Crews tighten an epoxy plug with a 1 inch socket, and touch the same part with a meter to see whether the joint is live. Datum: the plug's outer end face.

- Drive: 25.4 mm across flats, 75 N·m, passed on into the epoxy.
- A rubber cap covers the head. Its pocket has a roof at 16.7 mm, which must touch the part, and a 24.4 mm bead that snaps in behind the head, from 7.2 to 8.4 mm.
- A live metal insert ends 46.5 mm below the face. At least 14 mm of epoxy must stay between the two, at 16.2 kV.
- The epoxy is cast round the part and must seal where the part leaves the face.
- Needed: 6,000 a year, from a small machine shop.

Drive and anchor can share one hexagon, so the part is sawn from 1 inch hexagon bar in 6061-T6 and turned at both ends. No milling is needed.

The head stands 16.7 mm out and is 7.5 mm thick. Behind it a neck 21 mm across gives the cap's bead room to snap in. A cone leads from the neck to the shank, so an ordinary tool can turn it. The neck is the weakest section: 2 × 75,000 / (π × 10.5³) = 41 MPa of shear, well within the alloy's strength.

The part goes 30.5 mm into the epoxy and leaves 16 mm to the live insert. Most of that depth keeps its hexagon to take the torque. At the face it is a plain 25 mm round, which the mould can seal against more easily than corners. The inner end is domed to R10 to even out the field across the gap.

CAD program (build123d, mm):

```python
"""Hex insert, head up. Z = 0 is the contact face at the plug's inner end; the datum, its outer end face, is at PLUG_TOP = 98.5."""

from build123d import *

CONE_L = 81
CONTACT_PROUD = 1
FLANGE_T = 16.5
FLANGE_Z = CONTACT_PROUD + CONE_L
PLUG_TOP = FLANGE_Z + FLANGE_T
HEX_AF, HEX_CORNER_R, HEX_PROUD, HEAD_T, HEAD_NECK_R = 25.4, 14.3, 16.7, 7.5, 10.5
HEX_TOP = PLUG_TOP + HEX_PROUD
SHANK_R, DOME_R, INSERT_GAP = 12.5, 10, 16
INSERT_L = 52
HEX_FOOT = INSERT_L + INSERT_GAP
HEAD_Z = HEX_TOP - HEAD_T
HEX_SHANK = [(HEX_CORNER_R, HEX_FOOT, DOME_R), (HEX_CORNER_R, PLUG_TOP - 5)]
HEX_NECK = [(SHANK_R, PLUG_TOP - 3), (SHANK_R, PLUG_TOP + 2), (HEAD_NECK_R, HEAD_Z - 3), (HEAD_NECK_R, HEAD_Z)]
HEX_HEAD = [(SHANK_R, HEAD_Z), (HEX_CORNER_R, HEAD_Z + 1), (HEX_CORNER_R, HEX_TOP - 1), (SHANK_R, HEX_TOP)]


def outline(*corners, plane=Plane.XZ):
    """A closed outline through corners (u, v) or (u, v, radius)."""
    with BuildSketch(plane) as shape:
        with BuildLine():
            Polyline(*[corner[:2] for corner in corners], close=True)
        make_face()
        for u, v, radius in (corner for corner in corners if len(corner) == 3):
            fillet(shape.vertices().sort_by_distance((u, v))[0], radius)
    return shape.sketch


def hex_waste(across_flats, z):
    """What lies outside a hexagon, at height z."""
    with BuildSketch(Plane.XY.offset(z)) as waste:
        Circle(across_flats)
        RegularPolygon(across_flats / 2, 6, major_radius=False, mode=Mode.SUBTRACT)
    return waste.sketch


with BuildPart() as insert:
    revolve(outline((0, HEX_FOOT), *HEX_SHANK, *HEX_NECK, *HEX_HEAD, (0, HEX_TOP)))
    extrude(hex_waste(HEX_AF, 0), HEX_TOP, mode=Mode.SUBTRACT)  # for a 1 inch socket

result = insert.part
```
